This plate closes the bottom of a clear acrylic box for small reptiles and carries 2.5 kg of damp soil and furnishings, spread over the 392 by 312 mm inside. Four walls, 4 mm thick, stand on it, pressing with up to 120 N in all, with their outer faces on a rectangle 400 mm wide and 320 mm deep, and the joints must hold 20 mm of water. Measured from the middle of that rectangle, four rubber feet, 10 mm across and 3 mm high, sit underneath 190.5 mm to each side, two of them 150.5 mm behind and two 140.5 mm in front; the plate must not sag onto the shelf. It may weigh 700 g and reach 50 °C, and 2,000 are needed a year.

Water and load set this part: a tight joint all round, and less than 3 mm of sag. I make it from clear extruded acrylic, because the same solvent then welds it to the walls and all of them grow alike with heat.

The outline is a plain 400 by 320 mm rectangle, so the walls stand fully on it and each seam is 4 mm wide. Stacked, each foot takes 38 N, 7.5 mm inside the wall's middle: about 5 MPa over a 20 mm width.

At 4 mm it weighs 609 g; 5 mm would weigh 762 g. A strip spanning the 312 mm between front and rear walls, under the contents and its own weight, sags 1.7 mm. The side walls hold it up as well, so the real sag is less, which leaves room for creep.

A laser cuts it with the protective film on. The edges are annealed at 80 °C before cementing, since solvent crazes stressed acrylic.

CAD program (CadQuery, mm):

```python
"""Floor."""

import cadquery as cq

WIDTH = 400
DEPTH = 320
SHEET = 4  # every made piece is cut from this extruded acrylic sheet, 3.8 to 4.2 thick (ISO 7823-2)

result = cq.Workplane("XY").rect(WIDTH, DEPTH).extrude(SHEET)
```
